A rubber strip hangs across the underside of a floor-washing robot, just above the floor. It wears and is replaced, so something must hold it evenly against its steel holder and come off again.

Sizes are from the strip's lower edge and its middle:
- The strip is 4 mm thick. Its upper part, from 35 to 56, is ±257 wide; below 35 it widens and must bend freely.
- The holder behind it is 4 mm thick, covers 30 to 56 and ±257, and is tapped M4 at a height of 46, at 0, ±120 and ±240.
- The screws are M4 × 10 with button heads of 7.6.

The strip weighs about 1.5 N; a snag on a threshold is taken as 50 N.

It lives in dirty water and detergent. 2,000 a year.

Five screws alone would pinch the rubber at five spots and let it ripple between them. A steel bar over the whole width spreads their force.

It is 514 long, like the strip's upper part, and 20 high, from 36 to 56, so its lower edge stays 1 mm above the shoulder where the strip widens. The thickness follows from the screw: 10 mm less 4 of rubber and 4 of thread leaves 2. Five holes of 5 mm let the M4 screws find their threads although the rubber shifts, and the 7.6 heads still cover them.

A snag of 50 N at the strip's lower edge pries over the bar's upper edge: 50 × 56 / 10 = 280 N, or 56 N a screw, so strength decides nothing. I laser cut the bar from S235 with corners of 2 mm, and powder coat it against the water.

The model, in build123d:

```python
"""Strip clamp."""

import math
from build123d import *

SHELL_HOLE = 5  # for M4 into the tapped holder
STRIP_HALF = 283
STRIP_HEIGHT = 56
CLAMP_T = 2
STRIP_SCREWS = [(k * 120, 46) for k in range(-2, 3)]


def rounded(*corners):
    """A flat outline through corners (x, y) or (x, y, radius)."""
    spots, ends, edges = [Vector(c[0], c[1]) for c in corners], [], []
    for k, (corner, here) in enumerate(zip(corners, spots)):
        before, after = (spots[k - 1] - here).normalized(), (spots[(k + 1) % len(spots)] - here).normalized()
        setback = corner[2] / math.tan(math.acos(before.dot(after)) / 2) if len(corner) > 2 else 0
        ends.append((here + before * setback, here + after * setback, -before))
    for k, (start, end, heading) in enumerate(ends):
        if (ends[k - 1][1] - start).length > 1e-6:
            edges.append(Edge.make_line(ends[k - 1][1], start))
        if (end - start).length > 1e-6:
            edges.append(Edge.make_tangent_arc(start, heading, end))
    face = Face(Wire(edges))
    return face if face.normal_at().Z > 0 else -face


def mirrored(*corners):
    """An outline that is symmetric about its y axis, from the corners of its +x side."""
    return rounded(*corners, *[(-c[0], *c[1:]) for c in reversed(corners)])


def holes(spots, diameter):
    """Round faces, for a sketch."""
    return [Face(Wire.make_circle(diameter / 2, Plane((x, y, 0)))) for x, y in spots]


foot = [(STRIP_HALF - 26, 36, 2)]
thickness = CLAMP_T
hole = SHELL_HOLE

with BuildPart() as bar:
    with BuildSketch():
        add(mirrored(*foot, (STRIP_HALF - 26, STRIP_HEIGHT, 2)))
        add(holes(STRIP_SCREWS, hole), mode=Mode.SUBTRACT)
    extrude(amount=thickness)

result = bar.part
```
